The plastic strip that fills the joint between two rows of facade glass needs a soft front edge that closes its slot against rain. The strip is 932 mm long. Its front face is the datum: a 3.6 mm wide slot runs inward from there into a round bore of 5.6 mm, whose centre lies 9.5 mm behind the face. The edge piece has to go in from the front after the strip is fitted, by hand, and stay in without glue. It may stand up to 2 mm proud of the strip. It sees sun, rain and frost, and no load beyond a cleaner's hand. We need 200 a year.

A soft part with one section over 932 mm is an extrusion. EPDM stands sun, rain and frost.

The bead is 6.6 mm across in a 5.6 mm bore, so it is squeezed by 0.5 mm a side and holds without glue. To get it in from the front, it has a 3 mm hole through its middle. That leaves walls of 1.8 mm, and two of them pressed flat are 3.6 mm thick, just what the slot lets through.

The web is as wide as the slot, 3.6 mm, up to the strip's face. From there it tapers to a 1 mm edge that stands 1 mm proud.

The part in FreeCAD (millimetres):

```python
"""Lip. The strip's front face, the datum, is at y = -87.5 and looks to -y; z = 0 is the middle of its slot."""

import math

import FreeCAD as App
import Part
from FreeCAD import Vector

BEAM_L = 932
STRIP_FRONT = -87.5
LIP_Y, LIP_BEAD, LIP_BORE, LIP_T, LIP_TIP = -78, 5.6, 3, 3.6, -88.5
LIP_SQUEEZE = 0.5


def both_halves(points):
    """An outline and its mirror image below it."""
    return [*points, *[(y, -z) for y, z in reversed(points)]]


x0 = -BEAM_L / 2
bead_r = LIP_BEAD / 2 + LIP_SQUEEZE
neck_y = LIP_Y - math.sqrt(bead_r**2 - (LIP_T / 2) ** 2)  # where the flat lip meets the round bead

outline = both_halves([(neck_y, LIP_T / 2), (STRIP_FRONT, LIP_T / 2), (LIP_TIP, 0.5)])
points = [Vector(x0, y, z) for y, z in outline]
flat = Part.makePolygon(points)
bead = Part.Arc(points[-1], Vector(x0, LIP_Y + bead_r, 0), points[0]).toShape()
profile = Part.Face(Part.Wire([*flat.Edges, bead]))

lip = profile.extrude(Vector(BEAM_L, 0, 0))
bore = Part.makeCylinder(LIP_BORE / 2, BEAM_L + 2, Vector(x0 - 1, LIP_Y, 0), Vector(1, 0, 0))

result = lip.cut(bore)
Part.show(result)
```
